The rotor core of our servo motor is stacked from this sheet: 142 per motor, 1,136,000 a year. The core is two packs, each 36 mm long, and each has 71 of these on a pierced starting sheet. A pack must hold together before it reaches the shaft.

Datum: axis, with the shaft's keyway at 90°. The shaft is 24.04 mm across; the keyway is 4 mm wide, its floor 10.2 mm from the axis. Six magnets per pack are glued on, arcs of 53° with an inner radius of 19.73 mm. They need to be placed round the core without a jig.

To reduce cogging, the second pack's magnets must sit 10° round from the first's, on the same keyway. Peak torque is 13.5 N m. The flux in the core alternates little, but the teeth outside ripple it.

One stamped sheet can serve both packs if its poles are not centred on the key. The tab sits at 90° and the nearest pole at 95°; turned over, the pole comes to 85°, which gives the 10°.

The steel is M400-50A, 0.5 mm thick. Six half-sheared pegs, 0.25 mm high at a radius of 15.8, lock each sheet into the one before it. They lie under the middle of the poles.

The core is 39.4 mm across, leaving 0.03 for glue. Six ribs, 0.7 mm high and 2.2 wide, leave about 53.6° between them, so they place each 53° magnet.

The bore is 24 mm, stamped to ±0.03, and always a little tight on the shaft. Torque does not rely on that: a tab 3.9 mm wide enters the keyway. At peak it carries about 1,200 N over 72 mm of core, some 16 MPa.

CAD program (CadQuery, mm):

```python
"""Rotor lamination."""

import math
import cadquery as cq

CORE_SEAT_D = 24
SPLINE_W = 4
SHEET = 0.5
LOCKS, LOCK_D, LOCK_H, LOCK_GRIP = 6, 2, 0.25, 0.02  # half-sheared pegs lock each sheet into the last; a pierced sheet starts each pack
SLOTS = 18
SLOT_PITCH = 360 / SLOTS
TIP_BLEND = 0.3
POLES = 6
CORE_D = 39.4
STAGGER = SLOT_PITCH / 2
CORE_RIB_H, CORE_RIB_W = 0.7, 2.2  # ribs that place the magnets
ROTOR_LOCK_R = 15.8
TAB_PLAY, TAB_H = 0.1, 1.5


def polar(r, degrees):
    return r * math.cos(math.radians(degrees)), r * math.sin(math.radians(degrees))


ROTOR_LOCKS = [polar(ROTOR_LOCK_R, 90 + STAGGER / 2 + 360 * k / LOCKS) for k in range(LOCKS)]  # under the poles


def rotor_sheet():
    """The tab lies half the stagger beside a pole, so the second row is the same sheet turned over."""
    ribs = (
        cq.Workplane("XY")
        .polarArray(CORE_D / 2, 90 + STAGGER / 2 + 180 / POLES, 360, POLES)
        .rect(2 * CORE_RIB_H, CORE_RIB_W)
        .extrude(SHEET)
        .edges("|Z")
        .fillet(TIP_BLEND)
    )
    tab = (
        cq.Workplane("XY")
        .center(0, CORE_SEAT_D / 2)
        .rect(SPLINE_W - TAB_PLAY, 2 * TAB_H)
        .extrude(SHEET)
        .edges("|Z")
        .fillet(TIP_BLEND)
    )
    return (
        cq.Workplane("XY")
        .circle(CORE_D / 2)
        .circle(CORE_SEAT_D / 2)
        .extrude(SHEET)
        .union(ribs)
        .union(tab)
    )


locks = ROTOR_LOCKS
pegs = cq.Workplane("XY").pushPoints(locks).circle((LOCK_D + LOCK_GRIP) / 2).extrude(-LOCK_H)

result = (
    rotor_sheet()
    .faces(">Z")
    .workplane(origin=(0, 0, SHEET))
    .pushPoints(locks)
    .hole(LOCK_D, LOCK_H)
    .union(pegs)
)
```
